We need a seal between a steel connector plate and the cast base of a robot arm, to keep carton dust out of the wiring. Gear grease may reach it.

The plate is 206 × 183 mm, 3 mm thick, with 4 mm corner radii. Taking its middle as datum, eight M4 screws stand at x = ±96 with y = 0 and ±85, and at x = 0 with y = ±85. The base's face is milled flat. Its opening is 155 mm high, and tapers from 182 mm wide at the bottom to 176 at the top. Sockets fill much of that opening, so the seal must stay near its edge.

The plate comes off when the battery behind it is changed, and the seal should go back on. Make 400 a year.

Grease rules out natural rubber, so the gasket is nitrile. It is a flat frame cut from 1 mm sheet by laser, with no die to pay for. Tightened to 0.8 mm, it is squeezed by 20 %, enough to take up small errors in a milled face and a flat plate.

The outline follows the plate. The frame is 14 mm wide, which puts the screws near its middle: at least 4.2 mm of rubber is left on either side of each 4.5 mm hole, so it does not tear when the plate is lifted off.

The inside is a plain rectangle, 178 × 155 mm, although the opening tapers. At the bottom the rubber therefore stands 2 mm into the opening on each side, which does no harm.

The part in CadQuery (millimetres):

```python
"""Plate gasket."""

import cadquery as cq

CLEAR = {3: 3.4, 4: 4.5, 5: 5.5, 6: 6.6, 8: 9, 10: 11}
GASKET_T = 1
BOX_Z = (12, 195)
BOX_LIP = 15
PLATE_W = 206
PLATE_SCREWS = (96, 85)
PLATE_PATTERN = tuple((i * PLATE_SCREWS[0], j * PLATE_SCREWS[1]) for i in (-1, 0, 1) for j in (-1, 0, 1) if i or j)


def rounded_plate(length, height, radius, thickness):
    return (
        cq.Workplane("XY")
        .box(length, height, thickness, centered=(True, True, False))
        .edges("|Z")
        .fillet(radius)
    )


def gasket(size, radius, width, screws, thickness):
    """A frame with rounded corners."""
    length, height = size
    opening = rounded_plate(length - 2 * width, height - 2 * width, max(radius - width, 3), thickness)
    return (
        rounded_plate(length, height, radius, thickness)
        .cut(opening)
        .faces(">Z")
        .workplane(origin=(0, 0, 0))
        .pushPoints(screws)
        .hole(CLEAR[4])
    )


result = gasket((PLATE_W, BOX_Z[1] - BOX_Z[0]), 4, BOX_LIP - 1, PLATE_PATTERN, GASKET_T)
```
